Above the doorway of a hot spray chamber, the wall between door opening and roof is still missing. It must also carry the rubber seal that wipes the lifting door.

The doorway is 1,570 wide between two jamb flanges, which your part joins. The roof's underside is at 1,888.5 above the floor, and its front edge lies 33.5 behind the door's inner face. The door slides straight up past you, so keep at least 5 clear of that face.

The seal needs a flat seat facing down, from 8 to 32 behind the door's face, held by nine 4.2 tapping screws at 180 spacing, 20.5 behind the face. Its lip hangs 15 below the seat. The raised door's bottom edge stops at 1,758, and the seal must still rest on the door then.

Inside are steam and alkaline spray at 60 °C. The part carries no other load. One per machine, 40 a year.

One folded sheet gives both the wall and the seat for the seal. It is 1.5 mm stainless 304, laser-cut with its screw holes and bent once, which suits 40 a year and leaves no weld under the rubber.

The upright leg is 110.5 high and ends under the front edge of the roof, where it is welded. At its foot the sheet turns toward the door as a flange 27.5 wide. The flange ends 7.5 behind the door's face, so the door passes freely and only the rubber touches it.

The seat lies at 1,778. The seal's lip then hangs down to 1,763, still 5 above the bottom edge of the raised door. So it never slips off under the door, and can't be caught when the door comes down again.

Nine pilot holes of 3.2 let the tapping screws cut their own thread in the sheet. The length is 1,570, to fit between the jamb flanges.

The part in build123d (millimetres):

```python
"""Lintel.

z = 0 is the seal's seat, 1778 above the floor; x = 0 lies 36.5 behind the door's inner face, and x runs on into the chamber; y = 0 is the middle of the doorway."""

from build123d import *

X, Y, Z = Vector(1, 0, 0), Vector(0, 1, 0), Vector(0, 0, 1)
CUT = Mode.SUBTRACT
PILOT = 3.2
HEIGHT = 1915
WALL = 1.5
RIB = 25
ROOF_Z = HEIGHT - RIB
JAMB_X, JAMB_Y, LINTEL_Z = 101, 785, 1778
WIPER_SCREW_X, WIPER_SCREW_Y = 85, range(-720, 721, 180)
WIPER_FLANGE = 29


def place(at, z=Z, x=None):
    """The location at a point, with its z axis, and its x axis if given, along these ways."""
    return Plane(at, x_dir=x or (Y if abs(z.X) > 0.999 else None if z.X else X), z_dir=z).location


def both(half):
    return (-half, half)


def outline(*points):
    return Face(Wire.make_polygon(points))


def folded(path, t):
    """The section of bent sheet: one face follows the path, the metal lies to its left, bends have an inner radius of t."""
    front = [Vector(p) for p in path]
    ways = [(b - a).normalized() for a, b in zip(front, front[1:])]
    left = [Z.cross(w) for w in ways]
    back = [p + (m + n) * (t / (1 + m.dot(n))) for p, m, n in zip(front, left[:1] + left, left + left[-1:])]
    face = outline(*front, *back[::-1])
    for k in range(1, len(front) - 1):
        outer, inner = (front[k], back[k]) if ways[k - 1].cross(ways[k]).Z > 0 else (back[k], front[k])
        for corner, radius in ((inner, t), (outer, 2 * t)):
            face = face.fillet_2d(radius, [face.vertices().sort_by_distance(corner)[0]])
    return face


def along(axis, span, section, mode=Mode.ADD):
    """Extrudes a section over a span of one axis; it is drawn in the other two, in the order x, y, z."""
    plane, way = {"x": (Plane.YZ, X), "y": (Plane.XZ, Y), "z": (Plane.XY, Z)}[axis]
    extrude(Pos(way * span[0]) * (plane * section), span[1] - span[0], dir=way, mode=mode)


def holes(d, spots, way=Z, reach=70):
    """Holes that reach so far to each side of their spots."""
    with Locations(*[place(spot, way) for spot in spots]):
        Cylinder(d / 2, 2 * reach, mode=CUT)


with BuildPart() as lintel:
    along("y", both(JAMB_Y), folded([(-WIPER_FLANGE, 0), (-WALL, 0), (-WALL, ROOF_Z - WALL - LINTEL_Z)], WALL))
    holes(PILOT, [(WIPER_SCREW_X - JAMB_X, y) for y in WIPER_SCREW_Y])

result = lintel.part
```
